Coolant and fine chips must stay out of a gripper where its steel jaws leave the body. One ring does this at each jaw, 1,500 a year in all.

Measured from the groove's back, outward:
- The jaw is a polished, greased 18.45 mm square with corners of radius 6.5, sliding 6 mm each way through the ring.
- The groove is a 23.5 mm square with corners of radius 9, 3 mm wide.
- In front of it, from 3 to 4 mm, the body opens to a 21 mm square round the jaw. Nothing may stand out beyond 4 mm.
- A weak spring must still close all three jaws when the air fails, so friction has to stay low.
- The ring is fitted by folding it into the groove by hand.

Nitrile suits coolant and grease, and a moulded ring can follow the rounded square without a joint. The section has two jobs, so it has two features.

A narrow bead inside and another outside seal jaw and groove. They measure 2.9 across in a room of 2.525, a squeeze of 13 percent. The beads are only 0.4 wide at their crests and the section is relieved on both sides of them, which keeps friction down.

In front, a thin lip reaches to 3.7 from the groove's back, so it stays inside the opening. It grips the jaw by 0.075 a side and scrapes chips off as the jaw draws in. The body of the ring is 2.8 long in the 3 mm groove, so it isn't pinched endways. The mould parts behind the outer bead, and the ring is peeled off the core.

CAD program (FreeCAD, mm):

```python
"""Jaw seal. As moulded: a sealing bead inside and outside, and a wiper lip in front; along +Z from the gland's back."""

import FreeCAD as App
import Part
from FreeCAD import Vector

JAW_SIZE = 18.5
JAW_CORNER = 6.5
GLAND_GAP, GLAND_W = 2.5, 3
SEAL_SQUEEZE, SEAL_END_PLAY, SEAL_RELIEF = 0.2, 0.1, 0.6  # squeezed 13%
BEAD_AT, BEAD_W, WIPER_HINGE = 1, 0.4, 1.9  # from the gland's back
WIPER_GRIP, WIPER_TIP, WIPER_ROOT, WIPER_H = 0.1, 0.6, 1.1, 0.7

SEAL_BACK, SEAL_FRONT, SEAL_TIP = SEAL_END_PLAY, GLAND_W - SEAL_END_PLAY, GLAND_W + WIPER_H

inner, outer, heel = -SEAL_SQUEEZE, GLAND_GAP + SEAL_SQUEEZE, GLAND_GAP - SEAL_RELIEF
points = [(SEAL_RELIEF, SEAL_BACK), (heel, SEAL_BACK), (outer, BEAD_AT), (outer, BEAD_AT + BEAD_W), (heel, SEAL_FRONT),
          (WIPER_ROOT, SEAL_FRONT), (WIPER_TIP, SEAL_TIP), (-WIPER_GRIP, SEAL_TIP), (SEAL_RELIEF, WIPER_HINGE),
          (inner, BEAD_AT + BEAD_W), (inner, BEAD_AT)]

# one straight side and the corner after it, four times round
half = JAW_SIZE / 2 - JAW_CORNER
profile = Part.Face(Part.makePolygon([Vector(JAW_SIZE / 2 + x, half, z) for x, z in points + points[:1]]))
side = profile.extrude(Vector(0, -2 * half, 0))
corner = profile.revolve(Vector(half, half, 0), Vector(0, 0, 1), 90)

pieces = [piece.rotated(Vector(0, 0, 0), Vector(0, 0, 1), angle)
          for angle in (0, 90, 180, 270) for piece in (side, corner)]
seal = pieces[0].multiFuse(pieces[1:]).removeSplitter()

result = seal
Part.show(result)
```
